- The tread of a small aluminium road wheel, which rolls on the inside of a robot's rubber track.
- Wheel: the seat is Ø94 and 23 mm wide. On the side away from the frame it ends at a lip of Ø101. The other side is open.
- Rolling diameter: 104 mm.
- Guide lugs on the track run past the open side, and can push the tread toward the lip.
- Load: usually about 90 N; 710 N when the whole machine rests on one pair of wheels.
- Speed: up to 180 rpm, in mud, water and grit.
- It must not creep round the rim or come off.
- 320 a year.

A stretched-on ring could creep once mud and water get under it, so the tread is natural rubber of 70 Shore A, pressed in a mould and vulcanised straight onto the primed rim. One simple mould serves all 320.

The seat and the rolling diameter leave 5 mm of solid rubber. It stands 1.5 mm above the lip, so the metal stays off the track while the lip backs the tread against the push of the lugs.

The tread is 22 mm wide on a 23 mm seat. The last millimetre at the open side stays bare, which keeps the rubber's edge back from the corner where the lugs pass. Both outer edges are rounded to 1 mm, so that there is no sharp edge to tear.

The part in CadQuery (millimetres):

```python
"""Road wheel tyre. Solid rubber of 70 Shore A, vulcanised onto the rim."""

import cadquery as cq

ROAD_D = 104
WHEEL_WIDE = 25
WHEEL_BOSS = 8.5
TYRE = 5
TYRE_EDGE = 1
RIM_LIP = (1.5, 2)
WHEEL_FACE = WHEEL_BOSS + WHEEL_WIDE

d = ROAD_D

low, high = WHEEL_BOSS + 1, WHEEL_FACE - RIM_LIP[1]
tyre = (
    cq.Workplane("XY", origin=(0, 0, low))
    .circle(d / 2)
    .circle(d / 2 - TYRE)
    .extrude(high - low)
    .edges(cq.selectors.RadiusNthSelector(-1))
    .fillet(TYRE_EDGE)
)

result = tyre
```
